This part holds an aquarium lamp with a 1.7 kg head on the rear pane of a rimless tank. Distances are from the pane's inner face.

- Glass is 5 to 12 mm thick. Metal mustn't touch it: 1 mm rubber lines the inside face and the rim.
- Outside, M6 thumb screws press on the glass through swivel feet, 15 mm across and 7 mm high. Each gives about 417 N by hand.
- An upright bar, 35 x 6 mm, slides vertically behind the pane, with its front face at 30 mm. It must stay within 1° of vertical with only 19 mm of its edge guided.
- An M6 knob screw, 20 mm long under the knob, locks the bar through a 1.6 mm washer.
- Worst load: 67 N down, 14.9 N m tipping towards the water and 8.7 N m sideways.
- Warm, damp air; 10,000 a year.

The section is the same all along, so I extrude a channel in 6063-T6, saw it to 98 mm, then mill, tap and anodise it.

The throat is 21 mm: 1 mm of rubber, 7 mm of foot and up to 13 mm of glass. The thumb screws sit 38 mm either side of the middle and 14 mm below the top. That is 20 mm above the lower edge of a 28 mm jaw lining, so two screws resist 834 x 0.020 = 16.7 N m, more than the 14.9 asked.

With all that force at the lining's lower edge, the 4.5 mm jaw sees 834 x 29 / 331 = 73 MPa at its root, well below yield.

The back wall is 13 mm thick. A groove 35.3 mm wide and 3 mm deep guides the bar: 0.3 mm of play over 19 mm is 0.9°. It leaves 10 mm of thread for the knob screw. The throat's inner corners have 1 mm radii.

The model, in CadQuery:

```python
"""Glass clamp."""

import cadquery as cq

ARM_W = 35
GUIDE_W, GUIDE_D = ARM_W + 0.3, 3  # groove in the clamp's back that keeps the head level
CLAMP_L, CLAMP_H, CLAMP_R = 98, 35, 0.5
JAW_T, THROAT, BACK_T, CROWN_T, THROAT_R = 4.5, 21, 13, 5, 1  # for panes of 5 to 12
CLAMP_D = JAW_T + THROAT + BACK_T
CLAMP_SCREW_D = 6
SCREW_DROP = 14
THUMB_X = 38

# Origin: the top rear edge.
clamp = (
    cq.Workplane("YZ")
    .polyline([
        (0, 0),
        (-CLAMP_D, 0),
        (-CLAMP_D, -CLAMP_H),
        (-BACK_T - THROAT, -CLAMP_H),
        (-BACK_T - THROAT, -CROWN_T),
        (-BACK_T, -CROWN_T),
        (-BACK_T, -CLAMP_H),
        (0, -CLAMP_H),
    ])
    .close()
    .extrude(CLAMP_L / 2, both=True)
    .edges("|X").edges(">>Z[1]").fillet(THROAT_R)
    .edges("|X").edges("<Z or >Z").fillet(CLAMP_R)
)

groove = (
    cq.Workplane("XY", origin=(0, 0, -CLAMP_H))
    .box(GUIDE_W, 2 * GUIDE_D, CLAMP_H, centered=(True, True, False))
)
screws = (
    cq.Workplane("XZ", origin=(0, 0, -SCREW_DROP))
    .pushPoints([(-THUMB_X, 0), (0, 0), (THUMB_X, 0)])
    .circle(CLAMP_SCREW_D / 2)  # M6
    .extrude(BACK_T)
)

result = clamp.cut(groove).cut(screws)
```
